Where an arm leaves the electronics shell of a crop-spraying drone, the gap round it must be shut against rain, dust and hose water.

- The arm is a smooth tube of 40 mm diameter, square to the shell's face.
- The port is 47 mm in diameter, concentric with the tube, in a 2.2 mm plastic wall. It is split at the tube's axis between an upper and a lower shell. Above and below this seam the wall leans inward by 3°.
- Measured from the wall's outer face, there is 12 mm of free room outside and 15 mm inside.
- The seal comes on over the tube's free end before the shell is closed, and has to stay put as the arm shakes in flight.
- It carries no load. Sun and pesticide reach it.
- Yearly need: 12,000.

EPDM stands sun and water and stretches over the tube. Compression moulding suits such a plain ring, parted at the shoulder of its flange.

The bore is 39 mm, so it grips the 40 mm tube and stays in place without a fastener. The sleeve is moulded at the port's own 47 mm. Stretching the bore pushes it out to √(47² + 40² − 39²) = 47.8 mm, which squeezes it 0.4 mm a side when the shells close.

The sleeve reaches 7 mm inward, past the 2.2 mm wall, so it still fills the port where the wall leans away. A flange of 56 mm diameter and 3 mm thickness covers the port's edge and the ends of the seam, and stops the ring from being pushed in. The sleeve's inner edge is chamfered by 1 mm to enter the port.

The model, in build123d:

```python
"""Arm grommet."""

from build123d import *

ARM_PORT_D = 47
GROMMET_D, GROMMET_BORE, GROMMET_T, GROMMET_LEN = 56, 39, 3, 7


def outline(points, plane=Plane.XY, radius=0):
    """A polygon on a plane, its corners rounded."""
    with BuildSketch(plane) as sketch:
        with BuildLine():
            Polyline(points, close=True)
        make_face()
        if radius:
            fillet(sketch.vertices(), radius)
    return sketch.sketch


def spin(points, axis=Axis.Z, mode=Mode.ADD):
    """Revolves (radius, length) points about X or Z."""
    flat = [(x, r) for r, x in points] if axis == Axis.X else points
    revolve(outline(flat, Plane.XZ), axis, mode=mode)


with BuildPart() as piece:
    spin([(GROMMET_BORE / 2, -GROMMET_LEN), (ARM_PORT_D / 2 - 1, -GROMMET_LEN), (ARM_PORT_D / 2, 1 - GROMMET_LEN), (ARM_PORT_D / 2, 0), (GROMMET_D / 2, 0),
          (GROMMET_D / 2, GROMMET_T - 1), (GROMMET_D / 2 - 1, GROMMET_T), (GROMMET_BORE / 2, GROMMET_T)])

result = piece.part
```
